- This wheel passes a toy's drive on through a slipping clutch, so that nothing breaks when a child holds a foot. It must let go at about 38 mN m.
- Datum: its driving face, x = 0, on a fixed 2 mm pin.
- Six dogs of the driven pinion stand on that face: 0.55 mm high, 1.4 mm wide at the foot and 0.3 mm at the top, with 45° flanks, between radii 1.7 and 3.2 mm.
- Driven 3.6:1 by a 10-tooth pinion, module 0.5, shift +0.3, at 11.55 mm centres, from x = -0.7 to 3.4.
- A coil spring pushes it onto the dogs: 5 mm outside, 4 mm inside, 6.2 mm free, 3 N/mm. Its far end rests on a washer at x = 5.0.
- A 3 mm shaft passes 11.55 mm from the axis.
- 216 rpm, greased; 60,000 a year.

The slip torque fixes the spring's seat. With the seat at x = 1.5 the spring is 3.5 mm long and pushes with 8 N, or 9.8 N once the dogs have lifted the wheel by 0.55 mm. On 45° flanks with a friction of 0.2, at a mean radius of 2.45 mm, that gives 9.8 x tan 56° x 2.45 = 36 mN m. A test has to confirm it.

I mould the wheel in acetal, which, greased, slides well on pin and dogs. It has 36 teeth, 3 mm wide, and clears the neighbouring shaft by 0.7 mm. The seat is the floor of a 13.6 mm pocket, which also thins the web to 1.5 mm, close to the rim's 1.4 mm.

A boss of 3.85 mm centres the coil and lengthens the bore to 3.7 mm, so the wheel tilts less. It ends 1.3 mm short of the washer, more than the lift. The dogs' pockets have 0.03 mm of play and leave 0.9 mm of web.

CAD program (build123d, mm):

```python
"""Clutch wheel, about the x axis. Its driving face, the brief's x = 0, lies at x = 2.8 here."""

import math
from functools import partial
from build123d import *

MODULE = 0.5
SHIFT = 0.3
PINION_TEETH = 10
WHEEL_TEETH = 36
PIN_D = 2
CLUTCH_X = (-6.5, -1.3, 2.8, 5.8)
CLUTCH_DOGS = 6
CLUTCH_SEAT = 4.3
X, Y, Z = Vector(1, 0, 0), Vector(0, 1, 0), Vector(0, 0, 1)
add = partial(add, clean=False)


def sin(degrees):
    return math.sin(math.radians(degrees))


def cos(degrees):
    return math.cos(math.radians(degrees))


def tan(degrees):
    return math.tan(math.radians(degrees))


def polar(radius, degrees):
    return radius * cos(degrees), radius * sin(degrees)


def spot(axis, u, v, level):
    """The point at that level along an axis; u and v are the two other coordinates, in the order x, y, z."""
    return Vector(level, u, v) if axis is X else Vector(u, level, v) if axis is Y else Vector(u, v, level)


def outline(axis, points, level, r=0.0, inset=0.0):
    """A closed outline through corners (u, v) or (u, v, radius), moved in by inset."""
    corners = [Vector(p[0], p[1]) for p in points]
    hand = math.copysign(1, sum(a.cross(b).Z for a, b in zip(corners, corners[1:] + corners[:1])))
    bends = []
    for k, corner in enumerate(corners):
        a, b = (corner - corners[k - 1]).normalized(), (corners[(k + 1) % len(corners)] - corner).normalized()
        turn, radius = math.atan2(a.cross(b).Z, a.dot(b)), points[k][2] if len(points[k]) > 2 else r
        corner += Z.cross(a + b) * (hand * inset / (1 + a.dot(b)))
        radius = radius and max(radius - inset * math.copysign(1, turn * hand), 0.15)
        leg, rise = radius * abs(math.tan(turn / 2)), radius / math.cos(turn / 2) - radius
        bends.append([spot(axis, p.X, p.Y, level)
            for p in ((corner - a * leg, corner + (b - a).normalized() * rise, corner + b * leg) if leg > 1e-6 else (corner,))])
    edges = []
    for before, bend in zip(bends[-1:] + bends, bends):
        edges += [Edge.make_line(before[-1], bend[0])] + ([Edge.make_three_point_arc(*bend)] if len(bend) > 1 else [])
    return edges


def prism(axis, points, start, end, draft=1.0, r=0.0, inset=0.0):
    """An outline drawn at start and extruded along an axis to end; it narrows by the draft."""
    near, far = outline(axis, points, start, r, inset), outline(axis, points, end, r, inset + abs(end - start) * tan(draft))
    if not draft:
        return Solid.extrude(Face(Wire(near)), axis * (end - start))
    sides = []
    for a, b in zip(near, far):
        if a.geom_type == GeomType.LINE:
            sides.append(Face(Wire.make_polygon([a @ 0, a @ 1, b @ 1, b @ 0])))
        elif abs(abs((b.arc_center - a.arc_center).dot(axis)) - (b.arc_center - a.arc_center).length) < 1e-11:
            way = (a @ 0 - a.arc_center).cross(a % 0)
            sides.append(Face.revolve(Edge.make_line(a @ 0, b @ 0), math.degrees(a.length / a.radius), Axis(a.arc_center, way)))
        else:
            sides.append(Face.make_surface_from_curves(a, b))
    return Solid(Shell([Face(Wire(near)), Face(Wire(far)), *sides]))


def rod(axis, at, d, start, end, draft=0.5):
    """A round boss or core pin, d across at start."""
    place, length = Plane(spot(axis, *at, start), z_dir=axis * math.copysign(1, end - start), x_dir=spot(axis, 3, 4, 0)), abs(end - start)
    return Solid.make_cone(d / 2, d / 2 - length * tan(draft), length, place) if draft else Solid.make_cylinder(d / 2, length, place)


def turned(axis, points, r=0.0, at=(0, 0), side=None, past=0):
    """A profile of (radius, along[, corner radius]) revolved about an axis; with side, the half that lies that way, and so many degrees past it."""
    out = axis.cross(side) * -cos(past) - side * sin(past) if side else spot(axis, 0.6, 0.8, 0)
    face = Plane(spot(axis, *at, 0), x_dir=out, z_dir=out.cross(axis)) * Face(Wire(outline(Z, points, 0, r)))
    return Solid.revolve(face, 180 + 2 * past if side else 360, Axis(spot(axis, *at, 0), axis))


def cut(*tools):
    add(list(tools), mode=Mode.SUBTRACT)


def teeth(count, shift):
    """Involute teeth of 20 degrees, the first on +x, thinned for backlash."""
    pitch = MODULE * count / 2
    base, tip, root = pitch * cos(20), pitch + MODULE * (1 + shift), pitch - MODULE * (1.25 - shift)
    involute = lambda r: math.tan(a := math.acos(min(base / r, 1))) - a
    half = lambda r: math.degrees((MODULE * (math.pi / 2 + 2 * shift * tan(20)) - 0.03) / (2 * pitch) + involute(pitch) - involute(r))
    low = max(base, root)
    flank = [low, (low + tip) / 2, tip]
    edges = []
    for k in range(count):
        at = 360 * k / count
        up, down = [polar(r, at - half(r)) for r in flank], [polar(r, at + half(r)) for r in flank[::-1]]
        feet = polar(root, at - half(root)), polar(root, at + half(root)), polar(root, at + 360 / count - half(root))
        run = [Edge.make_three_point_arc(*up), Edge.make_line(up[-1], down[0]), Edge.make_three_point_arc(*down)]
        edges += [Edge.make_line(feet[0], up[0]), *run, Edge.make_line(down[-1], feet[1])] if low > root else run
        edges.append(Edge.make_line(feet[1], feet[2]))
    return Face(Wire(edges))


def toothed(count, start, end):
    """A pinion or wheel between two levels along x."""
    extrude(Plane.YZ.offset(start) * teeth(count, SHIFT if count <= PINION_TEETH else -SHIFT), end - start, X)


def bore(d, start, end, lead=0.25, waist=None):
    """A hole along x with a lead-in at both ends; a long one has draft both ways from its waist."""
    first, last = (d / 2 + (0 if waist is None else abs(x - waist) * tan(0.55)) for x in (start, end))
    return turned(X, [(0, start), (first + lead, start), (first, start + lead), *[(d / 2, waist)] * (waist is not None), (last, end - lead),
        (last + lead, end), (0, end)])


def dogs(play=0.0):
    """Ramped face teeth: at the slip torque, about 38 mN m on the wheel, they lift it against its spring and slip."""
    face = CLUTCH_X[2]
    dog = prism(Y, [(face, -0.7 - play), (face + 0.55 + play, -0.15), (face + 0.55 + play, 0.15), (face, 0.7 + play)], 1.7 - play, 3.2 + play, 0)
    return [dog.rotate(Axis.X, 360 * k / CLUTCH_DOGS) for k in range(CLUTCH_DOGS)]


*_, face, end = CLUTCH_X
with BuildPart() as wheel:
    toothed(WHEEL_TEETH, face, end)
    cut(rod(X, (0, 0), 13.6, end, CLUTCH_SEAT, 3))
    add(rod(X, (0, 0), 3.85, CLUTCH_SEAT, CLUTCH_SEAT + 2.2, 1))  # centres the spring
    cut(bore(PIN_D + 0.1, face, CLUTCH_SEAT + 2.2, 0.15), *dogs(0.03))

result = wheel.part
```
